Two identical arms, left and right, carry the hinge pin of a centrifuge's lid above its plastic deck. Heights count from the floor of the arm's recess, lengths from the recess's outer end.

- Recess: 36 x 21.5 mm, 1 mm deep, with 4.5 mm holes on its centre line at 13.5 and 27.5. Nuts can be reached only from below.
- Pin: 5.9 mm, level, straight above the recess's centre line, 20 above its floor.
- The shut lid's underside is 4 above the floor. Its slot for the arm runs from 0.5 outside the recess's end to 3.5 inside.
- The lid's hinge plate circles the pin at a distance of 7. At 90 degrees it stands upright behind the pin, reaches 10.5 below it, and must stop against the arm.
- Worst load: 15 N backward on the open lid, 273 above the pin, shared by both arms. More tips the machine.
- Wiped with ethanol.
- 8,000 a year.

Foot and upright are one piece of 2 mm stainless steel, laser-cut and bent once. It needs no plating to stand the wiping, and being symmetrical it serves both sides.

The foot, 35 x 21 mm, fits the recess. Above it only 2 mm remain under the shut lid, too little for an M4 button head of 2.2 mm. Its two 4 mm holes therefore take clinched studs, which point down to the nuts.

The upright has 1 mm of room on each side in the lid's slot. Round its reamed 6 mm hole the head has a radius of 6.2 mm, so the hinge plate clears it by 0.8 mm. Lower down the upright is 14 mm wide, and its edge, 7 mm behind the pin, is the stop.

The push gives each arm 15 x 273 / 2 = 2,050 N mm. At the foot, 20 mm lower, that grows to 2,200. It twists the sheet with about 3 x 2,200 / (21 x 2²) = 79 MPa of shear, and 304 yields at about 120.

The model, in FreeCAD:

```python
"""Hinge arm.

z = 0 is the floor of the recess, which lies at ARM_Z in the machine. y = 0 is where the bend starts,
4.5 mm inside the recess's outer end, and y grows toward that end.
"""

import FreeCAD as App
import Part
from FreeCAD import Vector
from math import sqrt

SHEET = 2
DECK_Z = 156
HINGE_Z = 175
ARM_W = 21
ARM_Z = DECK_Z - 1
ARM_HOLES = (9, 23)
ROD_HOLE = 6
LEAF_RISE = 7
LEAF_HEEL = 10.5


def folded_strip(start, end, height):
    """A strip from y = start, bent square upward at a radius of one thickness, wider than the arm."""
    r_in, r_out = SHEET, 2 * SHEET
    s = sqrt(0.5)

    def p(y, z):
        return Vector(-ARM_W, y, z)

    outer = Part.Arc(p(end, 0), p(end + r_out * s, r_out - r_out * s), p(end + r_out, r_out))
    inner = Part.Arc(p(end + r_in, r_out), p(end + r_in * s, r_out - r_in * s), p(end, SHEET))
    section = Part.Wire([
        Part.makeLine(p(start, 0), p(end, 0)),
        outer.toShape(),
        Part.makeLine(p(end + r_out, r_out), p(end + r_out, height)),
        Part.makeLine(p(end + r_out, height), p(end + r_in, height)),
        Part.makeLine(p(end + r_in, height), p(end + r_in, r_out)),
        inner.toShape(),
        Part.makeLine(p(end, SHEET), p(start, SHEET)),
        Part.makeLine(p(start, SHEET), p(start, 0)),
    ])
    return Part.Face(section).extrude(Vector(2 * ARM_W, 0, 0))


def front_outline(eye):
    """The arm's outline seen along y, with a round end about the eye."""
    radius = 6.2
    # the upright narrows to a half width of 6 at the eye; its flanks meet the round end just below
    slope = (LEAF_RISE - 6) / (LEAF_HEEL - 2)
    drop = (sqrt(radius**2 * (1 + slope**2) - 6**2) - 6 * slope) / (1 + slope**2)
    half = [
        (ARM_W / 2, -1),
        (ARM_W / 2, 2 * SHEET + 1),
        (LEAF_RISE, eye - LEAF_HEEL - 1),
        (LEAF_RISE, eye - LEAF_HEEL + 2),
        (6 + slope * drop, eye - drop),
    ]
    points = [Vector(x, -40, z) for x, z in half[::-1]] + [Vector(-x, -40, z) for x, z in half]
    sides = Part.makePolygon(points)
    end = Part.Arc(points[-1], Vector(0, -40, eye + radius), points[0]).toShape()
    return Part.Face(Part.Wire(sides.Edges + [end]))


eye = HINGE_Z - ARM_Z
start = 0

arm = folded_strip(-31, start, eye + 10).common(front_outline(eye).extrude(Vector(0, 50, 0)))

corners = [
    e for e in arm.Edges
    if abs(e.CenterOfMass.y + 31) < 0.01 and abs(abs(e.CenterOfMass.x) - ARM_W / 2) < 0.01
]
arm = arm.makeFillet(8, corners)

holes = [Part.makeCylinder(2, SHEET + 2, Vector(0, -y, -1)) for y in ARM_HOLES]
holes.append(Part.makeCylinder(ROD_HOLE / 2, SHEET + 2, Vector(0, start + SHEET - 1, eye), Vector(0, 1, 0)))

result = arm.cut(holes).removeSplitter()
Part.show(result)
```
